- Closes each end of a steel ball carriage and turns its 4 mm guide balls round. Datum: the carriage's end face at x = 0, outward +; z from the bed.
- Balls: from rail tracks at y = ±21 to return holes at y = ±14, both at z = 15, round half-spools 5 across and 6.6 high.
- Rail: channel 44 wide, floor at z = 7 with screw heads to 7.3. Screw: 12 mm, at z = 22.
- Fixing: M2.5 screws at y = ±17.8, z = 24.3, with sleeves 4.5 x 6.
- Ball retainer strips hook in beside each track.
- Nut's ball return: acetal, its head 5.3 wide and flush in the carriage's end face, its round ends centred on y = 1.9, z = 12 and, past the screw, on y = -9.4, z = 25.8. Only the cap holds it in, and its lower end lies behind the crash load.
- Outside: a 1.1 rubber seal, then a steel plate.
- Grease: M3 nipple at y = 12, z = 28, feeding both turns and the screw.
- Crash: about 3.3 kN on the plate, over z = 8.3 to 14.5, 21 wide; the rubber must not carry it.
- Thickness costs stroke: 7 at most, seal apart, since two such caps just leave the 210 that the module needs. 2,400 a year.

Steel balls run quietly on acetal, and moulding makes these curved ways cheaply. One cap fits both ends.

The half-turn has a radius of 3.5, half the 7 mm between track and return hole, in a way 4.4 across. It reaches 5.7 deep, so a 7 mm cap keeps 1.3 of wall. Small lips reach into the rail's grooves and scoop out the balls. Half-spigots, 1 long, line the turns up with the return holes. The flat inner face bears on the head of the nut's ball return and holds it in.

For the crash, a rib 21 x 3.8 stands 1.1 out, level with the rubber, and meets the steel plate. Its 77 mm² sees about 43 MPa at the face. The cores and grease channel behind it weaken the cap, and about a fifth of the rib has the nut's acetal ball return behind it instead of steel, so this needs a crash test, after which the nut must still run freely. Bosses round the screws also bridge the rubber.

Wells 5.3 deep even out the walls and hold grease. Channels 1 deep lead it from the port to both turns and the screw. The port is cored, then tapped, and the deep hollows have 1 degree of draft.

CAD program (CadQuery, mm):

```python
"""End cap. Its inner face lies at x = 0."""

import math
import cadquery as cq

AXIS_Z = 22
M2_5 = 2.5
M3 = 3
CLEARANCE = {M2_5: 2.9, M3: 3.4}
DRAFT = 1
SLOPE = math.tan(math.radians(DRAFT))
GUIDE_BALL = 4
TRACK_Y = 21
TRACK_Z = 15
TURN_R, BALL_WAY_D = 3.5, 4.4
TURN_Y = TRACK_Y - TURN_R
RETURN_Y = TURN_Y - TURN_R
PORT_Y = 12
PORT_Z = 28
BUFFER_W = 21
BLOCK_W = 43
BLOCK_BOTTOM = 8
SHOULDER_Z = 25
NUT_BORE = 13
CAP_SCREW_Y = 17.8
CAP_SCREW_Z = 24.3
SPIGOT_D = 6.2
SPIGOT_L = 1
CAP_T, CAP_TOP, CAP_TOP_W = 7, 31, 37
SLEEVE_D = 4.5
SLEEVE_L = 6
SLEEVE_SEAT_ANGLE = 30
CAP_PARTING, SCOOP_D, CAP_BOSS_D = 3, 3.4, 5
ANVIL_H, ANVIL_Z = 3.8, 11.2  # a rib through the seal, by which the buffer's blow reaches the block
WELL_Y, WELL_Z, WELL_R, WELL_DEPTH, CAP_WALL = (1, 10.3), (14.2, 24), 0.8, 5.3, 1.5  # grease wells
CORE_D, CORE_PITCH, CORE_COUNT = 2, 4, 5  # a row of cores behind the anvil
ROUND_WELLS = ((7.2, 28.3, 2.4), (15.8, 28.6, 1.8), (13, 10.2, 1.8), (13, 21, 2.4))  # y, z and diameter of the cores that even the walls
GREASE_W, GREASE_DEPTH = 1.5, 1
GUIDE_R, GUIDE_H, NEST_PLAY = 2.5, 6.6, 0.1
RETAINER_Z = 9
HOOK_T, HOOK_L, HOOK_Y = 1.5, 2.8, 18.2
SEAL_T = 1.1
GATE_ROOM = 0.7
SIDES = (1, -1)
CAP_SCREWS = [(s * CAP_SCREW_Y, CAP_SCREW_Z) for s in SIDES]
TRACKS = [(s * TRACK_Y, TRACK_Z) for s in SIDES]
RETURN_HOLES = [(s * RETURN_Y, TRACK_Z) for s in SIDES]


def block_outline(top):
    """The corners (y, z) of the section that block, caps and seals share."""
    low, high = BLOCK_W / 2, CAP_TOP_W / 2
    half = [(low, BLOCK_BOTTOM), (low, SHOULDER_Z), (high, SHOULDER_Z + low - high), (high, top)]
    return half + [(-y, z) for y, z in reversed(half)]


def cap_hollows():
    """All that is open to a cap's inner face: ball turns, seats of turn guides and sleeves, retainer notches, grease wells and channels."""
    cores = [((k - (CORE_COUNT - 1) / 2) * CORE_PITCH, ANVIL_Z, CORE_D) for k in range(CORE_COUNT)]

    # half a turn of the ball way, with the nest of its guide
    way_r = BALL_WAY_D / 2
    nest_r, nest_h = GUIDE_R + NEST_PLAY, GUIDE_H / 2 + NEST_PLAY
    hollows = (
        cq.Workplane("YZ", origin=(0, TURN_Y, TRACK_Z))
        .moveTo(0, -nest_h)
        .lineTo(nest_r, -nest_h)
        .lineTo(nest_r, -way_r)
        .lineTo(TURN_R, -way_r)
        .threePointArc((TURN_R + way_r, 0), (TURN_R, way_r))
        .lineTo(nest_r, way_r)
        .lineTo(nest_r, nest_h)
        .lineTo(0, nest_h)
        .close()
        .revolve(180, (0, 0), (0, -1))
    )

    # the hooks have no play away from the balls
    notch_t, notch_l, notch_w = HOOK_T + NEST_PLAY, HOOK_L + GATE_ROOM, HOOK_T + 2 * NEST_PLAY
    for z in (RETAINER_Z, 2 * TRACK_Z - RETAINER_Z - HOOK_T - NEST_PLAY):
        notch = (
            cq.Workplane("XY", origin=(0, HOOK_Y - NEST_PLAY, z))
            .polyline([(0, 0), (notch_l, 0), (notch_l, notch_w), (notch_t, notch_w), (notch_t, GUIDE_BALL), (0, GUIDE_BALL)])
            .close()
            .extrude(notch_t)
        )
        hollows = hollows.union(notch)

    seat_d = SLEEVE_D + 2 * NEST_PLAY + 2 * SLEEVE_L * SLOPE
    seat = (
        cq.Workplane("YZ", origin=(0, CAP_SCREW_Y, CAP_SCREW_Z))
        .transformed(rotate=(0, 0, SLEEVE_SEAT_ANGLE))
        .center(SLEEVE_D / 2, 0)
        .slot2D(SLEEVE_D + seat_d, seat_d)
        .extrude(SLEEVE_L, taper=DRAFT)
    )
    hollows = hollows.union(seat)

    well = (
        cq.Sketch()
        .push([(sum(WELL_Y) / 2, sum(WELL_Z) / 2)])
        .rect(WELL_Y[1] - WELL_Y[0], WELL_Z[1] - WELL_Z[0])
        .push([cq.Location((0, AXIS_Z, 0), (0, 0, 1), 180)])
        .circle(NUT_BORE / 2 + CAP_WALL, mode="s")
        .reset()
        .clean()
        .vertices()
        .fillet(WELL_R)
        .reset()
    )
    for y, z, d in [*ROUND_WELLS, *cores[CORE_COUNT // 2:]]:
        well = well.push([(y, z)]).circle(d / 2).reset()
    hollows = hollows.union(cq.Workplane("YZ").placeSketch(well).extrude(WELL_DEPTH, taper=DRAFT))

    # from the port to the well, and from there to the turn, the screw and the other side
    end_y, end_z = WELL_Y[1] - GREASE_W, WELL_Z[1] - GREASE_W
    dy, dz = PORT_Y - end_y, PORT_Z - end_z
    core_y = cores[-1][0]
    channels = (
        cq.Sketch()
        .push([(WELL_Y[1], TRACK_Z)])
        .rect(2 * TURN_R, GREASE_W)
        .push([(NUT_BORE / 2 + CAP_WALL / 2, AXIS_Z)])
        .rect(2 * CAP_WALL, GREASE_W)
        .push([(0, ANVIL_Z)])
        .rect(2 * core_y, GREASE_W)
        .push([((PORT_Y + end_y) / 2, (PORT_Z + end_z) / 2)])
        .rect(math.hypot(dy, dz), GREASE_W, angle=math.degrees(math.atan2(dz, dy)))
        .push([(core_y, (ANVIL_Z + TRACK_Z) / 2)])
        .rect(GREASE_W, TRACK_Z - ANVIL_Z)
        .reset()
        .clean()
    )
    hollows = hollows.union(cq.Workplane("YZ").placeSketch(channels).extrude(GREASE_DEPTH))

    hollows = hollows.mirror("XZ", union=True)
    blind_port = (
        cq.Workplane("YZ", origin=(0, -PORT_Y, PORT_Z))
        .circle(M3 / 2)
        .extrude(WELL_DEPTH, taper=DRAFT)
    )
    return hollows.union(blind_port)


outline = block_outline(CAP_TOP)
cap = cq.Workplane("YZ").polyline(outline).close().extrude(CAP_PARTING)

# the lips that scoop the balls out of the rail
lips = (
    cq.Sketch()
    .polygon([*outline, outline[0]])
    .push(TRACKS)
    .circle(SCOOP_D / 2)
    .reset()
    .clean()
)
cap = cap.union(
    cq.Workplane("YZ", origin=(CAP_PARTING, 0, 0))
    .placeSketch(lips)
    .extrude(CAP_T - CAP_PARTING, taper=DRAFT)
)

bore = (
    cq.Workplane("XY", origin=(0, 0, AXIS_Z))
    .polyline([
        (0, 0),
        (CAP_T, 0),
        (CAP_T, NUT_BORE / 2 + (CAP_T - CAP_PARTING) * SLOPE),
        (CAP_PARTING, NUT_BORE / 2),
        (0, NUT_BORE / 2),
    ])
    .close()
    .revolve(360, (0, 0), (1, 0))
)
cap = cap.cut(bore).cut(cap_hollows())

# half spigots that line the turns up with the return holes
spigots = (
    cq.Sketch()
    .push(RETURN_HOLES)
    .circle(SPIGOT_D / 2)
    .circle(BALL_WAY_D / 2, mode="s")
    .reset()
    .rect(2 * RETURN_Y, 2 * CAP_TOP, mode="i")
    .push([(0, TRACK_Z)])
    .rect(2 * RETURN_Y, GREASE_W, mode="s")
    .reset()
)
cap = cap.union(cq.Workplane("YZ").placeSketch(spigots).extrude(-SPIGOT_L))

# bosses and anvil reach through the seal, and the seal plate bears on them
outer_face = cq.Workplane("YZ", origin=(CAP_T, 0, 0))
cap = cap.union(outer_face.pushPoints(CAP_SCREWS).circle(CAP_BOSS_D / 2).extrude(SEAL_T))
cap = cap.union(
    cq.Workplane("YZ", origin=(CAP_T, 0, ANVIL_Z)).slot2D(BUFFER_W, ANVIL_H).extrude(SEAL_T)
)

cap = (
    cap.copyWorkplane(cq.Workplane("YZ", origin=(CAP_T + SEAL_T, 0, 0)))
    .pushPoints(CAP_SCREWS)
    .hole(CLEARANCE[M2_5])
    .pushPoints([(PORT_Y, PORT_Z)])
    .hole(M3)
)

result = cap
```
